- The rigid centre of a driven wheel under a 1.2 t transport vehicle.
- Outside it: a moulded polyurethane tread, 8 mm thick, 200 mm outside and 50 mm wide.
- Datum: the wheel's inner edge. The gearbox's output face is 5 mm outboard of it, 63 mm across, with a 32 mm pilot 4 mm high and eight M6 threads, 15 mm deep, on a 50 mm circle.
- The gearbox's fixed nose, 90 mm across, ends 3 mm short of the output face.
- Loads: 3 kN upright, and 130 N m of peak drive torque.
- The wheel is fitted and removed from outside, even if its pilot has seized.
- 400 pieces a year.

The wheel is a wide rim on a thin web near one edge. A solid disc of this size weighs about 10 kg in steel and the finished core about 3.4 kg, so it is cast in iron and turned only where it mates. A sand pattern suits 400 a year.

The rim is 184 mm outside and 10 mm thick at its edges. Its bore tapers by 2 mm toward the web so that the pattern draws. The web is 8 mm thick and stays as cast. The hub is 12 mm thick out to 92 mm diameter and is faced on both sides.

The hub's inner face sits 5 mm in from the edge, on the output flange, and clears the gearbox's nose by 3 mm. Eight clearance holes take M6 screws. Two M6 threads on a 76 mm circle are for extraction screws, which push against the fixed nose and draw a seized wheel off.

The part in FreeCAD (millimetres):

```python
"""Wheel core."""

import math
import FreeCAD as App
import Part
from FreeCAD import Vector


def sin(degrees):
    return math.sin(math.radians(degrees))


def cos(degrees):
    return math.cos(math.radians(degrees))


def ring(pcd, count, start=0):
    """Points on a bolt circle."""
    return [(pcd / 2 * cos(start + 360 * k / count), pcd / 2 * sin(start + 360 * k / count)) for k in range(count)]


CLEAR = {3: 3.4, 4: 4.5, 5: 5.5, 6: 6.6, 8: 9, 10: 11, 12: 13.5}  # ISO 273 medium
WHEEL_D = 200
WHEEL_W = 50
TREAD_T = 8
RIM_D, RIM_BORE, WEB_FROM, WEB_T, WHEEL_PILOT = WHEEL_D - 2 * TREAD_T, 164, 5, 12, 32
WHEEL_HOLES, WHEEL_PULLERS = ring(50, 8, 22.5), ring(76, 2)


def lathe(profile):
    """Half section through (radius, z), to revolve about z."""
    points = [Vector(r, 0, z) for r, z in profile]
    return Part.Face(Part.makePolygon(points + points[:1]))


DISH_TAPER, DISH_R, WHEEL_HUB, WEB_RELIEF = 2, 3, 92, 2  # the dish and the web stay as cast
WEB = [(WHEEL_HUB / 2 + 2 * WEB_RELIEF, WEB_FROM + WEB_RELIEF), (RIM_BORE / 2 - DISH_TAPER, WEB_FROM + WEB_RELIEF), (RIM_BORE / 2, 0),
       (RIM_BORE / 2, WHEEL_W), (RIM_BORE / 2 - DISH_TAPER, WEB_FROM + WEB_T - WEB_RELIEF), (WHEEL_HUB / 2 + 2 * WEB_RELIEF, WEB_FROM + WEB_T - WEB_RELIEF)]

core = lathe([(WHEEL_PILOT / 2 + 1, WEB_FROM), (WHEEL_HUB / 2, WEB_FROM), *WEB[:3], (RIM_D / 2, 0), (RIM_D / 2, WHEEL_W), *WEB[3:],
              (WHEEL_HUB / 2, WEB_FROM + WEB_T), (WHEEL_PILOT / 2, WEB_FROM + WEB_T), (WHEEL_PILOT / 2, WEB_FROM + 1)]
             ).revolve(Vector(0, 0, 0), Vector(0, 0, 1), 360)
core = core.makeFillet(DISH_R, [e for e in core.Edges if isinstance(e.Curve, Part.Circle) and abs(e.Curve.Radius - WEB[1][0]) < 0.01])
holes = [Part.makeCylinder(CLEAR[6] / 2, WHEEL_W, Vector(x, y, 0)) for x, y in WHEEL_HOLES]
holes += [Part.makeCylinder(6 / 2, WHEEL_W, Vector(x, y, 0)) for x, y in WHEEL_PULLERS]  # for two extraction screws

result = core.cut(holes)
Part.show(result)
```
